At each vertex of a 2 m cube-shaped machine frame, this part joins one post and two beams, whose square-cut ends lie in three mutually perpendicular planes through one point and decide how square the frame stands. Each end has four M8 threads, 26 mm deep, at (22, 22), (89, 22), (22, 89) and (73, 73) mm from that point, and its outer edge, 100 mm from the same point both ways, is rounded to 65 mm. The part has to stay within the 100 mm cube outside the three planes, where its screws, with 14 mm heads, must remain within reach. Each takes an M10 lifting eye, 50 mm from both upright planes, which at the top pulls with up to 2.2 kN if two eyes carry a 440 kg machine, and the lower ones also take a foot bracket that pushes with up to 3 kN; 320 are needed a year, without large tools.

Three profile ends need three flat seats at right angles, with room in front of them for a key. Three 10 mm plates that meet in one vertex give just that, and leave the rest of the 100 mm cube open for screw heads, lifting eye and foot bracket.

It is an investment casting in steel. Milled from solid, a 7.9 kg block would end as a part of about 1.9 kg, 320 times a year, and a wax mould is a small tool. The three seats are then machined, since the frame is only as square as they are.

Each plate has four 9 mm holes for M8. The inner edges have a 3 mm fillet, which ends 13 mm from the seat planes; the nearest screw heads begin at 15 mm, so they sit flat. The M10 thread for the eye goes through the horizontal plate, so the eye stands inside the cube. The plates' far corners are rounded to 65 mm.

The model, in FreeCAD:

```python
"""Corner."""

import math

import FreeCAD as App
import Part
from FreeCAD import Vector

CLEAR = {3: 3.4, 4: 4.5, 5: 5.5, 6: 6.6, 8: 9}
PROFILE_H = 100
PROFILE_R = 65
PORTS = ((22, 22), (89, 22), (22, 89), (73, 73))  # M8 screw ports, from the corner's inner vertex
CORNER_T, CORNER_FILLET, EYE_AT, EYE_THREAD = 10, 3, 50, 10
CORNER_SEATS = (0, 120, 240)  # turns about the (1, 1, 1) diagonal: seats on XY, YZ and ZX


def seated(shape, turn):
    """A copy of a shape drawn on XY, turned onto one of the seats."""
    return shape.rotated(Vector(0, 0, 0), Vector(1, 1, 1), turn)


def drill(point, d, depth):
    return Part.makeCylinder(d / 2, depth, point)


def corner_plate():
    h, c = PROFILE_H, PROFILE_H - PROFILE_R
    m = c + PROFILE_R * math.sqrt(0.5)
    outline = Part.Wire([
        Part.makeLine(Vector(0, 0, 0), Vector(h, 0, 0)),
        Part.makeLine(Vector(h, 0, 0), Vector(h, c, 0)),
        Part.Arc(Vector(h, c, 0), Vector(m, m, 0), Vector(c, h, 0)).toShape(),
        Part.makeLine(Vector(c, h, 0), Vector(0, h, 0)),
        Part.makeLine(Vector(0, h, 0), Vector(0, 0, 0)),
    ])
    return Part.Face(outline).extrude(Vector(0, 0, CORNER_T))


def corner_casting():
    """Three plates that meet at the origin."""
    plates = [seated(corner_plate(), turn) for turn in CORNER_SEATS]
    casting = plates[0].multiFuse(plates[1:]).removeSplitter()
    inner = Vector(CORNER_T, CORNER_T, CORNER_T)
    edges = [e for e in casting.Edges if any(v.Point.distanceToPoint(inner) < 0.01 for v in e.Vertexes)]
    return casting.makeFillet(CORNER_FILLET, edges)


holes = [
    seated(drill(Vector(x, y, 0), CLEAR[8], CORNER_T), turn)
    for turn in CORNER_SEATS
    for x, y in PORTS
]
holes.append(drill(Vector(EYE_AT, EYE_AT, 0), EYE_THREAD, CORNER_T))

result = corner_casting().cut(holes)
Part.show(result)
```
